We need the stand that holds an immersion pump at the right height over a coolant tank.

The datum is the top of the tank's lid, a 3 mm steel sheet that is cut out to suit the stand. The tank's floor lies 230 mm below it. The pump reaches 308 mm down from the underside of its round flange, and its inlet, at the very bottom, must stand clear of the floor. The flange is 192 mm across, with four M6 screws on a circle of 168. They go into a steel ring 8 mm thick, which sits on top of the stand and matches its outside. The pump's lower end is 134 mm across and goes in from above.

Pump and fittings weigh 12 kg, and starting gives 2.8 Nm. Emulsion splashes inside, so the stand must be closed all round. Quantity: 200 a year.

The pump is longer than the tank is deep: 308 against 230 mm. Its flange must therefore stand more than 78 above the lid. I chose 100, which leaves 22 under the inlet. The ring takes 8 of that, so the stand is 92 long.

A piece of S235 tube, sawn square at both ends, is closed all round and needs no other work before it is welded to lid and ring and painted. Its outside of 194 carries the flange of 192 with 1 to spare all round. The bore of 186 passes the pump's lower end, and stays 6 outside the M6 screws.

The load hardly matters: 120 N / (π × 190 × 4) = 0.05 MPa. The wall of 4 gives the welds enough metal against the thinner lid and the thicker ring.

The model, in build123d:

```python
"""Pump collar."""

from build123d import *

COLLAR_D = 194
COLLAR_T = 4
COLLAR_H = 100
RING_T = 8
CUT = Mode.SUBTRACT
X, Y, Z = Vector(1, 0, 0), Vector(0, 1, 0), Vector(0, 0, 1)


def across(axis, at):
    """The sketch plane square to an axis: (y, z) across X, (x, z) across Y, (x, y) across Z."""
    return Plane.YZ.offset(at) if axis == X else Plane.XZ.offset(-at) if axis == Y else Plane.XY.offset(at)


def rounds(axis, start, end, diameter, places=((0, 0),), mode=Mode.ADD):
    """Extrudes circles along an axis."""
    with BuildSketch(across(axis, start)) as sketch:
        with Locations(*places):
            Circle(diameter / 2)
    extrude(sketch.sketch, end - start, dir=axis, mode=mode)


def holes(axis, start, end, diameter, places=((0, 0),)):
    rounds(axis, start, end, diameter, places, CUT)


with BuildPart() as collar:
    rounds(Z, 0, COLLAR_H - RING_T, COLLAR_D)
    holes(Z, 0, COLLAR_H, COLLAR_D - 2 * COLLAR_T)

result = collar.part
```
